- Sets the distance between cold panels in a cryopump and carries their heat down to a refrigerator.
- Panels: 0.46 mm copper, stacked at a pitch of 13 mm.
- Three M4 bolts on a 70 mm circle pass through 4.5 mm panel holes and clamp the stack; one part goes round each bolt in each gap.
- Flat seat on the panel: from 28 to 41 mm radius about the stack's axis, so at most 12 mm across the part.
- Heat: up to 1.7 W down each column at about 15 K.
- High vacuum; cycles between 10 K and 70 °C. Mass slows the cooldown.
- 12,600 a year, 21 in each pump.

Heat has to pass through this ring, so it is OFHC copper. Its length is the pitch less one panel: 13 - 0.46 = 12.54 mm.

The bore is 4.5 mm, the same as the panel holes, and slides over an M4 bolt. The outside is 7.94 mm, which leaves 34 mm² of copper. At 1.7 W and a cautious 1,000 W/m K, the drop over one spacer is 1.7 x 0.0125 / (1,000 x 34e-6) = 0.6 K. Stainless conducts roughly a thousandth as well at this temperature and would cut the upper panels off. A 12 mm ring would fit the seat, but would have nearly three times the copper to cool.

At 12,600 a year the shape stays a plain tube with square ends, parted off in a lathe and tumbled to remove burrs.

The model, in CadQuery:

```python
"""Panel spacer."""

import cadquery as cq

PANEL_PITCH = 13
PANEL_T = 0.46  # thin, since the array's copper sets the cooldown time
SPACER_D, SPACER_BORE = 7.938, 4.5

length = PANEL_PITCH - PANEL_T

result = (
    cq.Workplane("XY")
    .circle(SPACER_D / 2)
    .circle(SPACER_BORE / 2)
    .extrude(length)
)
```
